Design the sliding finger of a small parallel gripper, two per unit. It moves 3 mm toward the gripper's axis to close. Sizes are for the open position, from the axis and the guide's floor.

- Guide: a channel 8.8 mm wide and 5.2 mm deep, ending 16.5 mm from the axis. Four 2 mm balls run on each side of the finger, 4.1 mm from its middle and 3.0 mm above the floor. They must not roll out.
- Drive: a round lever tip, 2.9 mm in diameter, 9.5 mm from the axis, reaching 3.2 mm above the floor.
- Jaw: sits on the face away from the axis, 7.5 mm out, with M2.5 screws 10.7 and 16.7 mm above the floor. It also bears on one side of the finger and on its end, 19.7 mm above the floor, with a 1.6 mm radius in the corner between them.
- The opposite finger mirrors this one and must not touch it when closed.

The jaw grips with up to 30 N, 24 mm above the floor. When the machine stops hard, the held part pushes sideways there with 130 N.

Balls run directly on this part, so it is 420 stainless, milled, hardened and ground.

The foot is 7.6 mm wide and 13.3 mm long, with a pointed-arch raceway in each side that holds the balls in both directions. Two 1 mm cross holes, 10.7 mm apart, take pins that fence in the rows. Four balls fill about 8.1 mm of the 9.7 mm between the pins. The 1.6 mm left covers the 1.5 mm that balls roll in a 3 mm stroke.

A socket 3 mm wide and 3.3 mm deep takes the lever's tip, with a 0.5 mm chamfer to find it.

Above the guide the finger thins to 4.3 mm, tapped through for the jaw. Gripping bends it at about 25 MPa. The sideways 130 N is harder: over 8.2 mm between the rows its leverage alone comes to about 80 N for each ball, and the raceways, which touch at 45 degrees, press the ball with about 120 N. The balls nearest the axis take more still, because the part is held nearer the axis than the rows. This must be tested. The inner face starts 3.2 mm from the axis, so closed fingers stay 0.4 mm apart.

The end chamfer is 1.8 mm, so that the finger seats fully in the jaw, on side and end. A 1.2 mm chamfer would run 0.05 mm into the jaw's 1.6 mm corner radius.

CAD program (OpenSCAD, mm):

```openscad
// Finger, in the open position. z is the distance from the gripper's axis; y runs from the gripper's rear face, so the guide's floor is at y = 42.8.

$fn = 96;
eps = 0.01;

CONFORMITY = 0.52;  // a gothic arch's flank radius, in ball diameters
ROOT_SHARE = 0.3;  // the width of its run-out, in ball diameters
GRIP_L = 41;
PIVOT_Z = 8;
FINGER_STROKE = 3;
RAIL_H = 33;
RAIL_FLOOR = 1.8;
THROAT = 8.8;
FINGER_W = 7.6;
FINGER_GAP = 0.2;
FINGER_ROOT = 1.05;
FOOT_Z = [3.2, RAIL_H / 2];
FINGER_Z = [3.2, 7.5];
KNUCKLE_Y = 49;
FINGER_Y = 62.5;
FINGER_CHAMFER = 1.8;  // clears the jaw's 1.6 mm corner radius
FINGER_R = 0.5;
FOOT_Y = GRIP_L + RAIL_FLOOR + FINGER_GAP;
FINGER_BALL_D = 2;
FINGER_BALL_X = (THROAT + FINGER_W) / 4;
FINGER_BALL_Y = 45.8;
BALL_STOP_D = 1;
BALL_STOP_Z = [4.5, 15.2];
SOCKET_Z = PIVOT_Z + FINGER_STROKE / 2;
SOCKET_W = 3;
SOCKET_L = 4.6;
SOCKET_DEPTH = 3.3;
SOCKET_R = 0.8;
SOCKET_LEAD_IN = 0.5;
JAW_SCREW_D = 2.5;
JAW_SCREW_Y = [53.5, 59.5];
SIDES = [-1, 1];

// Gothic arch for a row of balls, with its run-out: four arcs a little flatter than the ball touch it at 45 degrees.
module raceway(root, ball_d) {
    flank = CONFORMITY * ball_d;
    offcentre = (flank - ball_d / 2) / sqrt(2);
    intersection() {
        translate([offcentre, offcentre]) circle(flank);
        translate([-offcentre, offcentre]) circle(flank);
        translate([-offcentre, -offcentre]) circle(flank);
        translate([offcentre, -offcentre]) circle(flank);
    }
    square([2 * root, ROOT_SHARE * ball_d], center = true);
}

// The finger seen along z, with its raceways.
module plan() {
    w = FINGER_W / 2;
    difference() {
        polygon([
            [-w, FOOT_Y],
            [w, FOOT_Y],
            [w, FINGER_Y - FINGER_CHAMFER],
            [w - FINGER_CHAMFER, FINGER_Y],
            [-w + FINGER_CHAMFER, FINGER_Y],
            [-w, FINGER_Y - FINGER_CHAMFER]
        ]);
        for (s = SIDES)
            translate([s * FINGER_BALL_X, FINGER_BALL_Y])
                raceway(FINGER_ROOT, FINGER_BALL_D);
    }
}

// Foot and finger seen along x, with the fillet at the knuckle.
module profile() {
    offset(r = -FINGER_R) offset(delta = FINGER_R)
        polygon([
            [FOOT_Y - eps, FOOT_Z[0]],
            [FINGER_Y + eps, FINGER_Z[0]],
            [FINGER_Y + eps, FINGER_Z[1]],
            [KNUCKLE_Y, FINGER_Z[1]],
            [KNUCKLE_Y, FOOT_Z[1]],
            [FOOT_Y - eps, FOOT_Z[1]]
        ]);
}

module rounded_pocket(h, r1, r2) {
    hull()
        for (x = SIDES, y = SIDES)
            translate([x * (SOCKET_L / 2 - SOCKET_R), y * (SOCKET_W / 2 - SOCKET_R), -eps])
                cylinder(h = h + eps, r1 = r1, r2 = r2);
}

// Takes the lever's tip.
module socket() {
    translate([0, FOOT_Y, SOCKET_Z]) rotate([-90, 0, 0]) {
        rounded_pocket(SOCKET_DEPTH, SOCKET_R, SOCKET_R);
        rounded_pocket(SOCKET_LEAD_IN, SOCKET_R + SOCKET_LEAD_IN + eps, SOCKET_R);
    }
}

module finger_holes() {
    for (y = JAW_SCREW_Y)
        translate([0, y, FINGER_Z[0] - eps])
            cylinder(h = FINGER_Z[1] - FINGER_Z[0] + 2 * eps, d = JAW_SCREW_D);
    for (z = BALL_STOP_Z)
        translate([0, FINGER_BALL_Y, z]) rotate([0, 90, 0])
            cylinder(h = FINGER_W - FINGER_BALL_D / 2, d = BALL_STOP_D, center = true);
}

module finger() {
    difference() {
        intersection() {
            rotate([90, 0, 90])
                linear_extrude(FINGER_W + 2, center = true) profile();
            translate([0, 0, FOOT_Z[0] - 1])
                linear_extrude(FOOT_Z[1] - FOOT_Z[0] + 2) plan();
        }
        socket();
        finger_holes();
    }
}

finger();
```
